Each welding chuck has three of these gripping jaws, so 1,200 a year. A jaw sits on a sliding base jaw with two cross grooves, 10 mm wide and 3.3 deep, 60 mm apart; take the centre of the inner one as datum. M6 screws come up from below 30 mm either side of whichever groove is used and reach 9 mm above the seat. The base jaw is 36 mm wide at its flanges and ends 48 mm inward of the inner groove. The seat lies 7 mm down in a slot 25.2 mm wide. The inner groove can travel out to 175 mm from the chuck's axis, the outer one to 235 mm. Three jaws must close on 12 mm bar and also take 450 mm work from outside, pressing with about 1 kN each. The work is hot and rough, with spatter.

Both ends of the range shape this jaw. Its nose stands 56 mm from the inner groove, 8 mm ahead of the base jaw, so the three wide base jaws don't meet before the bar is gripped. Chamfers of 9 mm narrow the nose to 6.4 mm; at full width the jaws would touch each other at 14 mm bar.

For large work the jaw is turned round and set in the outer groove. Its step, 41 mm from the nose, then faces inward and reaches 235 + 15 = 250 mm from the axis. In the inner groove it would reach only 175 + 15 = 190 mm, and 450 mm work needs 225.

The width is 24.4 mm, so it slides in the 25.2 mm slot. A 9.9 mm tenon in the groove takes the grip force, and the two screws only hold the jaw down.

It is milled from 16MnCr5 and case hardened above the threads, which stay tough. Sixteen grooves, 1 mm deep, give the nose bite on rough bar.

CAD program (FreeCAD, mm):

```python
"""Top jaw. The origin lies at the nose, level with the seat; the tenon's centre, which sits over the groove, is at x = 56."""

import FreeCAD as App
import Part
from FreeCAD import Vector
from math import radians, sqrt, tan

PITCH = {3: 0.5, 4: 0.7, 5: 0.8, 6: 1, 8: 1.25, 10: 1.5, 12: 1.75}
TAP_DRILL = {3: 2.5, 4: 3.3, 5: 4.2, 6: 5, 8: 6.8, 10: 8.5, 12: 10.2}
TOP_JAW_W = 24.4
JAW_L = 112
JAW_STEP_L, JAW_LOW, JAW_HIGH, JAW_NOSE, JAW_ROOT_R = 41, 47, 85, 9, 1
SERRATION_W, SERRATION_DEPTH, SERRATION_PITCH, SERRATIONS = 2.5, 1, 5, 16  # across the nose
TENON_W, TENON_H, TENON_PLAY, JAW_SCREW_SPAN, JAW_TAP = 10, 3, 0.1, 60, 13
JAW_HOLES = [JAW_L / 2 + k * JAW_SCREW_SPAN for k in (-0.5, 0.5)]


def drilled(point, d, depth):
    """Blind hole that ends in the drill's point."""
    hole = Part.makeCylinder(d / 2, depth, point)
    tip = Part.makeCone(d / 2, 0, d / 2 / tan(radians(59)), point + Vector(0, 0, depth))
    return hole.fuse(tip)


def tapped(point, size, depth):
    thread = Part.makeCylinder(size / 2, depth, point)
    return thread.fuse(drilled(point, TAP_DRILL[size], depth + 3 * PITCH[size]))


tenon = (TENON_W - TENON_PLAY) / 2
side = -TOP_JAW_W / 2
steps = [
    (JAW_STEP_L, JAW_LOW + JAW_ROOT_R),
    (JAW_STEP_L, JAW_HIGH),
    (0, JAW_HIGH),
    (0, 0),
    (JAW_L / 2 - tenon, 0),
    (JAW_L / 2 - tenon, -TENON_H),
    (JAW_L / 2 + tenon, -TENON_H),
    (JAW_L / 2 + tenon, 0),
    (JAW_L, 0),
    (JAW_L, JAW_LOW),
    (JAW_STEP_L + JAW_ROOT_R, JAW_LOW),
]
points = [Vector(x, side, z) for x, z in steps]
root = JAW_ROOT_R * (1 - 1 / sqrt(2))
arc = Part.Arc(points[-1], Vector(JAW_STEP_L + root, side, JAW_LOW + root), points[0])
outline = Part.Wire(Part.makePolygon(points).Edges + [arc.toShape()])
part = Part.Face(outline).extrude(Vector(0, TOP_JAW_W, 0))

nose = [e for e in part.Edges if abs(e.CenterOfMass.x) < 1e-4 and abs(e.Length - JAW_HIGH) < 1e-4]
part = part.makeChamfer(JAW_NOSE, nose)

cuts = [
    Part.makeBox(
        2 * SERRATION_DEPTH, TOP_JAW_W, SERRATION_W,
        Vector(-SERRATION_DEPTH, side, k * SERRATION_PITCH - SERRATION_W / 2),
    )
    for k in range(1, SERRATIONS + 1)
]
cuts += [tapped(Vector(x, 0, 0), 6, JAW_TAP) for x in JAW_HOLES]

result = part.cut(cuts).removeSplitter()
Part.show(result)
```
